Front shield of a carton-unloading boom: it covers two rail ends and the conveyor between them, and carries camera and stop buttons. Positions are (sideways from the middle, height above the belt), in mm.

- Rails: centred at ±535, outer sides at ±663. Their front blocks have M6 threads 42 mm either side of each rail's middle at height -75, and 62 mm either side at 0.
- Highest point to cover: the blocks' front edge, +10; behind it they slope up to +18.5. Lowest: a cross tube, -140.
- The carriages on the rails run out over the shield, with their undersides at +20.
- Behind it, a plastic bar on M6 screws at (±240, +2).
- Camera, 0.9 kg: M5 at (±60, -25); its 6 mm cable passes at (100, -55).
- Belt-tensioning screws, reached by key from the front: M8 at (±366.5, -43.5), M6 at 40 mm either side of each rail's middle, height -28.
- A 22 mm stop button on each side, 43 mm behind the front blocks' faces, height -94.
- It must take bumps from cartons. 40 a year.

At 40 a year, one laser-cut sheet with two bends does the whole job without tooling. It is 4 mm S235, powder coated. The sheet is 1,348 mm wide and 160 mm high, from 13 mm above the belt to 147 mm below it. It therefore covers the blocks' front faces by 3 mm and the cross tube by 7 mm, and the carriages pass 7 mm above it.

The ends are bent back into wings 85 mm long. They stiffen the sheet's ends, clear the rails by 7 mm each side, and give the stop buttons a face toward the people beside the boom. The bends have a 4 mm inner radius, one sheet thickness. Between the rails, over 946 mm from screw to screw, the sheet has only its 4 mm against bumps: pushed in the middle, it yields at about 800 N, bowed in by 20 mm.

Eight screws into the rails' front blocks hold it. Six further holes hold nothing: they let a key through to the tensioning screws, so belts are set without taking the nose off. A 16 mm hole takes a grommet for the camera's cable. Edges are broken by 0.25 mm for hands and paint.

The model, in FreeCAD:

```python
"""Nose. x runs forward, and the front blocks' faces lie at 1121; y runs sideways from the middle; z = 0 lies 50 above the belt."""

import FreeCAD as App
import Part
from FreeCAD import Vector

GAUGE = 535  # middle of the belt to the middle of a rail
DRESSED = 0.25
RAIL_WIDTH = 256
PULLEY_Z = -78
DRAW_Y = 40
NOSE_SCREWS = [(42, -125), (62, -50)]
BRACKET_Y = GAUGE - RAIL_WIDTH / 2  # the rail's inner side
FRAME = (25, 100, 3)
CHAIN_GAP = 28  # between the conveyor's frame and each rail
FRAME_IN = BRACKET_Y - CHAIN_GAP - FRAME[0]
BELT_TOP = -50
BELT = 3
DRUM_D = 81
DRUM_Z = BELT_TOP - BELT - DRUM_D / 2
NOSE, NOSE_X, NOSE_HALF, NOSE_WING, NOSE_TOP, NOSE_BOTTOM = 4, 1121, 670, 85, -37, -197
STOP_AT = (1078, -144)
STOP_HOLE = 22.4
BAR_Z = -48
BAR_SCREW = 240
CAMERA_SCREWS = [(-60, -75), (60, -75)]

FRAME_MIDDLE = FRAME_IN + FRAME[0] / 2


def block(rear, front, half, radius):
    """An upright block over the nose's height, with its two front corners rounded."""
    box = Part.makeBox(front - rear, 2 * half, NOSE_TOP - NOSE_BOTTOM, Vector(rear, -half, NOSE_BOTTOM))
    middle = (NOSE_BOTTOM + NOSE_TOP) / 2
    corners = [e for e in box.Edges
               if abs(e.CenterOfMass.x - front) < 1e-4 and abs(e.CenterOfMass.z - middle) < 1e-4]
    return box.makeFillet(radius, corners)


def channel(half, leg, thick):
    """A bent U, open toward -x; the inner radius is one thickness."""
    front = NOSE_X + NOSE
    outer = block(front - leg, front, half, 2 * thick)
    inner = block(front - leg - 10, front - thick, half - thick, thick)
    return outer.cut(inner)


CHEEK_SPOTS = [(s * GAUGE + k * y, z) for s in (-1, 1) for k in (-1, 1) for y, z in NOSE_SCREWS]
DRUM_SPOTS = [(s * FRAME_MIDDLE, DRUM_Z) for s in (-1, 1)]
BAR_SPOTS = [(s * BAR_SCREW, BAR_Z) for s in (-1, 1)]
IDLER_SPOTS = [(s * GAUGE + k * DRAW_Y, PULLEY_Z) for s in (-1, 1) for k in (-1, 1)]
NOSE_SPOTS = {8: DRUM_SPOTS, 6: CHEEK_SPOTS + BAR_SPOTS + IDLER_SPOTS, 5: CAMERA_SCREWS}  # at the drum and the idlers they only let a key through
NOSE_GROMMET = (100, -105), 16

nose = channel(NOSE_HALF + NOSE, NOSE_WING, NOSE)

# the edges round the top and the bottom, and the wings' rear edges
rear = NOSE_X + NOSE - NOSE_WING
edges = [e for e in nose.Edges
         if abs(e.CenterOfMass.z - NOSE_BOTTOM) < 1e-4
         or abs(e.CenterOfMass.z - NOSE_TOP) < 1e-4
         or abs(e.CenterOfMass.x - rear) < 1e-4]
nose = nose.makeChamfer(DRESSED, edges)

X = Vector(1, 0, 0)
cutters = []
for m, spots in NOSE_SPOTS.items():
    r = (m + 1) / 2
    for y, z in spots:
        cutters.append(Part.makeCylinder(r, NOSE + 2, Vector(NOSE_X - 1, y, z), X))
        # the countersink, carried on past the face
        cutters.append(Part.makeCone(r, r + 2 * DRESSED, 2 * DRESSED, Vector(NOSE_X + NOSE - DRESSED, y, z), X))

(y, z), d = NOSE_GROMMET
cutters.append(Part.makeCylinder(d / 2, NOSE + 2, Vector(NOSE_X - 1, y, z), X))

for s in (-1, 1):
    cutters.append(Part.makeCylinder(STOP_HOLE / 2, NOSE + 2, Vector(STOP_AT[0], s * (NOSE_HALF - 1), STOP_AT[1]), Vector(0, s, 0)))

for cutter in cutters:
    nose = nose.cut(cutter)

result = nose
Part.show(result)
```
